- This gear takes the waist motor's drive to a robot's hollow main reducer. 200 a year.
- Datum: its underside, z = 0, resting on the reducer's 128 mm input flange, which has a 69.95 mm spigot 5 high and six M6 threads on a 112 circle.
- Pinion: 24 teeth, module 2.5, 20°, from z = −1 to 21, on an axis 137.5 mm away. Motor peak 43 N m.
- An 80 x 100 x 10 ball bearing steadies it from z = 24 to 34. The bearing is pressed on first, and the gear is screwed down afterwards from above.
- A fixed 60 mm tube passes through the middle.
- The housing is 228 mm across up to z = 24.
- It runs in grease at up to 1,000 rpm and reverses at every move, two shifts a day.

The centre distance fixes the teeth: 2 x 137.5 / 2.5 − 24 = 86. The tip circle is 220 mm and leaves 4 mm in the housing.

At the motor's peak the gear carries 43 x 86 / 24 = 154 N m, or 1.43 kN at the teeth. Over a face of 20 mm that is light in bending, so wear under constant reversing decides the steel. 16MnCr5 is hobbed, then case-hardened 0.5 mm deep to 60 HRC. The pinion overlaps the face by 1 mm at each side.

The 70 mm bore centres the gear on the spigot and clears the tube by 5 mm. Above the teeth a neck of 86 mm ends in a shoulder at z = 24, and the bearing sits on an 80.02 mm journal. Bore and journal are ground after hardening.

The six screw heads are sunk 8 mm. Their counterbores start 50.5 mm from the axis, just outside the bearing's 50, so a key reaches them with the bearing in place.

The part in CadQuery (millimetres):

```python
"""Centre gear."""

import math
import cadquery as cq

CLEARANCE = 6.6  # M6, ISO 273, medium
HEAD = 10  # M6, ISO 4762
LEAD_IN = 0.8


def polar(r, angle):
    return (r * math.cos(math.radians(angle)), r * math.sin(math.radians(angle)))


GEAR_MODULE = 2.5
CENTRE_TEETH = 86
GEAR_W = 20
BACKLASH = 0.125
GEAR_Z, GEAR_ROOM_Z = 58, 82
GEAR_BEARING, GEAR_BORE = (80, 100, 10), 70  # 61816
GEAR_JOURNAL = GEAR_BEARING[0] + 0.02


def gear_profile(teeth):
    """Involute spur teeth at 20 degrees, one of them on +X."""
    pitch = GEAR_MODULE * teeth / 2
    base, root, tip = pitch * math.cos(math.radians(20)), pitch - 1.25 * GEAR_MODULE, pitch + GEAR_MODULE

    def involute(r):
        angle = math.acos(min(base / r, 1))
        return math.degrees(math.tan(angle) - angle)

    def half(r):
        return 90 / teeth - math.degrees(BACKLASH / 2 / pitch) + involute(pitch) - involute(r)

    low = max(base, root + 0.3 * GEAR_MODULE)
    mid = (low + tip) / 2
    foot = half(low) + math.degrees(0.13 * GEAR_MODULE / root)
    profile = cq.Workplane("XY").moveTo(*polar(root, -foot))
    for k in range(teeth):
        at = 360 * k / teeth
        if k:
            profile = profile.lineTo(*polar(root, at - foot))
        profile = (
            profile.lineTo(*polar(low, at - half(low)))
            .threePointArc(polar(mid, at - half(mid)), polar(tip, at - half(tip)))
            .threePointArc(polar(tip, at), polar(tip, at + half(tip)))
            .threePointArc(polar(mid, at + half(mid)), polar(low, at + half(low)))
            .lineTo(*polar(root, at + foot))
        )
    return profile.close()


shoulder, top = GEAR_ROOM_Z - GEAR_Z, GEAR_ROOM_Z - GEAR_Z + GEAR_BEARING[2]

# toothed disc, shoulder and bearing journal
gear = (
    gear_profile(CENTRE_TEETH)
    .extrude(GEAR_W)
    .union(cq.Workplane("XY").circle(86 / 2).extrude(shoulder))
    .union(cq.Workplane("XY").circle(GEAR_JOURNAL / 2).extrude(top))
    .faces(">Z")
    .edges()
    .chamfer(LEAD_IN)
)

# bore, chamfered at the bottom
gear = (
    gear.faces(">Z")
    .workplane(origin=(0, 0, top))
    .hole(GEAR_BORE)
    .edges(cq.selectors.NearestToPointSelector((0, 0, 0)))
    .chamfer(LEAD_IN)
)

# counterbored clearance holes for cap screws
gear = (
    gear.copyWorkplane(cq.Workplane("XY", origin=(0, 0, GEAR_W)))
    .polarArray(112 / 2, 0, 360, 6)
    .cboreHole(CLEARANCE, HEAD + 1, 8)
)

result = gear
```
